Each research farm puts its own badge on the right shoulder of its tractor, and the badge needs a raised oval field to sit on. The body there is a painted ABS shell, 5 mm thick, that slopes at roughly 45° and curves both ways; down the slope its radius is about 0.6 m. The field should be at least 250 mm wide and 230 mm high, stand clearly proud of the shell, and follow its curve. It carries no load beyond a hand or a washing brush, and it stands in sun and rain. No hole may be made in the shell. The yearly need is ten.

The curve is what makes this piece awkward. On a radius of 0.6 m, a flat plate 250 mm high would stand about 125² / 1,200 = 13 mm off the shell at its edges. The underside therefore has to match the shell, and so does the face, if the badge is to look level with the body.

For ten a year a mould for such a small piece isn't worth making. It is printed in PA12 powder, which gives both curved faces with no tool and no supports, and then painted with the body.

The oval is 270 by 250 mm. An even 8 mm of thickness makes the step plain to see and is stiff enough to keep its shape until the glue has set. The edge is cut straight through along the plinth's own axis. It is bonded over its whole underside with a glue line of 0.15 mm, so the shell needs no hole.

The part in CadQuery (millimetres):

```python
"""Badge plinth right. Z points out of the shell, Y up its slope and X level and forward; the origin lies on the ground under the tractor's rear axle.

HUMP and BADGE_AT describe the tractor's left half from the same origin, with X to its left, Y to the rear and Z up; the finished piece is mirrored."""

import math
import cadquery as cq

BOND = 0.15  # glue line
HUMP = [
    [(0, -2666, 1320), (125, -2630, 1320), (240, -2586, 1320), (310, -2552, 1320), (350, -2528, 1318), (368, -2514, 1300), (380, -2504, 1230), (384, -2500, 950), (384, -2500, 400)],
    [(0, -2664, 1400), (125, -2627, 1398), (240, -2583, 1396), (318, -2544, 1394), (370, -2508, 1390), (385, -2492, 1350), (388, -2480, 1250), (388, -2470, 950), (388, -2470, 400)],
    [(0, -2570, 1412), (130, -2545, 1410), (245, -2505, 1402), (325, -2470, 1398), (383, -2440, 1392), (391, -2430, 1350), (391, -2420, 1250), (391, -2420, 950), (391, -2420, 400)],
    *[[(x, y, z) for x, z in hoop] for y, hoop in (
        (-2330, [(0, 1442), (140, 1438), (235, 1408), (335, 1402), (390, 1392), (398, 1350), (398, 1250), (398, 950), (398, 400)]),
        (-2080, [(0, 1464), (145, 1460), (245, 1418), (352, 1405), (407, 1392), (415, 1350), (415, 1250), (415, 950), (415, 400)]),
        (-1840, [(0, 1474), (150, 1468), (260, 1425), (368, 1408), (424, 1392), (432, 1350), (432, 1250), (432, 950), (432, 400)]),
        (-1650, [(0, 1478), (150, 1472), (275, 1430), (375, 1410), (436, 1395), (445, 1350), (447, 1250), (447, 950), (447, 400)]),
        (-1500, [(0, 1478), (160, 1472), (290, 1445), (385, 1420), (455, 1392), (487, 1335), (515, 1240), (535, 950), (535, 400)]),
        (-1350, [(0, 1615), (170, 1605), (330, 1560), (440, 1490), (520, 1420), (575, 1340), (620, 1230), (645, 950), (645, 400)]),
        (-1150, [(0, 1690), (190, 1685), (380, 1640), (510, 1555), (600, 1470), (665, 1370), (705, 1230), (730, 950), (735, 400)]),
        (-900, [(0, 1700), (200, 1695), (400, 1660), (530, 1580), (630, 1490), (715, 1390), (762, 1250), (778, 950), (780, 400)]),
        (-650, [(0, 1690), (200, 1685), (400, 1655), (530, 1590), (660, 1510), (760, 1420), (785, 1260), (785, 950), (782, 400)]),
        (-400, [(0, 1685), (200, 1680), (400, 1655), (530, 1595), (700, 1565), (786, 1470), (794, 1290), (785, 1050), (782, 600)]),
        (-100, [(0, 1660), (200, 1655), (390, 1630), (520, 1585), (690, 1560), (770, 1465), (782, 1300), (775, 1120), (772, 850)]))],
    [(0, 200, 1585), (190, 200, 1580), (370, 195, 1560), (490, 190, 1530), (630, 180, 1500), (712, 170, 1420), (732, 150, 1290), (738, 110, 1140), (745, 40, 950)],
    [(0, 450, 1495), (180, 445, 1492), (340, 420, 1480), (460, 395, 1460), (560, 360, 1430), (630, 330, 1370), (665, 300, 1270), (690, 230, 1130), (720, 100, 960)],
    [(0, 622, 1445), (180, 604, 1440), (330, 560, 1425), (440, 512, 1400), (520, 470, 1360), (575, 430, 1300), (618, 380, 1220), (660, 290, 1100), (700, 140, 950)],
    [(0, 645, 1250), (180, 625, 1250), (330, 576, 1250), (420, 534, 1245), (485, 502, 1230), (530, 470, 1200), (575, 420, 1150), (625, 320, 1050), (680, 170, 920)],
    [(0, 600, 1050), (175, 582, 1050), (320, 540, 1050), (400, 508, 1050), (450, 480, 1045), (495, 450, 1035), (535, 410, 1010), (585, 320, 950), (650, 180, 870)]]

BADGE_AT, BADGE_SIZE = (572, -1115, 1480), (135, 125)
BADGE_WALL = 8


def blend(points, t):
    """The point at t (0 at the first control point, 1 at the second, and so on) of a uniform cubic B-spline."""
    padded = [[2 * a - b for a, b in zip(points[0], points[1])], *points, [2 * a - b for a, b in zip(points[-1], points[-2])]]
    k = max(0, min(int(t), len(points) - 2))
    s = t - k
    weights = ((1 - s) ** 3, 3 * s**3 - 6 * s * s + 4, -3 * s**3 + 3 * s * s + 3 * s + 1, s**3)
    return [sum(w * p[i] for w, p in zip(weights, padded[k : k + 4])) / 6 for i in range(3)]


def spot(net, u, v):
    return cq.Vector(*blend([blend(row, v) for row in net], u))


def normal(net, u, v):
    """The outward normal of the net."""
    at = spot(net, u, v)
    return (spot(net, u, v + 1e-4) - at).cross(spot(net, u + 1e-4, v) - at).normalized()


def steps(a, b, per_span):
    count = max(round((b - a) * per_span), 6)
    return [a + (b - a) * k / count for k in range(count + 1)]


def lattice(net):
    """(u, v, point) all over a net, and a little beyond its border."""
    return [(u, v, blend(column, u)) for v in steps(-0.25, len(net[0]) - 0.75, 8) for column in [[blend(row, v) for row in net]] for u in steps(-0.25, len(net) - 0.75, 8)]


def on_skin(net, point, way):
    """Where the line through point along way meets the net, and the outward normal there."""
    u, v, _ = min(lattice(net), key=lambda s: math.dist(s[2], point))
    point, way = cq.Vector(*point), cq.Vector(*way).normalized()
    for _ in range(12):
        at = spot(net, u, v)
        du, dv, miss = (spot(net, u + 1e-4, v) - at) * 1e4, (spot(net, u, v + 1e-4) - at) * 1e4, point - at
        area = du.cross(dv).dot(way)
        u, v = u + max(-0.4, min(0.4, miss.cross(dv).dot(way) / area)), v + max(-0.4, min(0.4, du.cross(miss).dot(way) / area))
    return spot(net, u, v), normal(net, u, v)


def skin(net, at, size, lift, margin=45):
    """The patch of the net round a panel, lift above the net."""
    us, vs = zip(*[(u, v) for u, v, (x, y, z) in lattice(net) if abs(x - at.x) < size[0] + margin and abs(y - at.y) < size[1] + margin])
    points = [[spot(net, u, v) + normal(net, u, v) * lift for u in steps(min(us), max(us), 4)] for v in steps(min(vs), max(vs), 4)]
    return cq.Face.makeSplineApprox(points, tol=0.02)


# The badge's frame, and the net and the badge's centre in it
at, out = on_skin(HUMP, BADGE_AT, (1, 0, 1))
frame = cq.Plane(origin=(0, 0, 0), xDir=cq.Vector(0, 0, 1).cross(out), normal=out)
net = [[frame.toLocalCoords(cq.Vector(*p)).toTuple() for p in row] for row in HUMP]
centre = frame.toLocalCoords(at)

# A sheet of even wall on the net, trimmed to a raised oval along its pull
sheet = skin(net, centre, BADGE_SIZE, BADGE_WALL + BOND).thicken(-BADGE_WALL)
oval = [(BADGE_SIZE[0] * math.cos(k * math.pi / 8), BADGE_SIZE[1] * math.sin(k * math.pi / 8)) for k in range(16)]

result = (
    cq.Workplane("XY", origin=(centre.x, centre.y, centre.z - 50))
    .spline(oval, periodic=True, makeWire=True)
    .extrude(100)
    .intersect(cq.Workplane(obj=sheet), clean=False)
    .mirror("YZ")
)
```
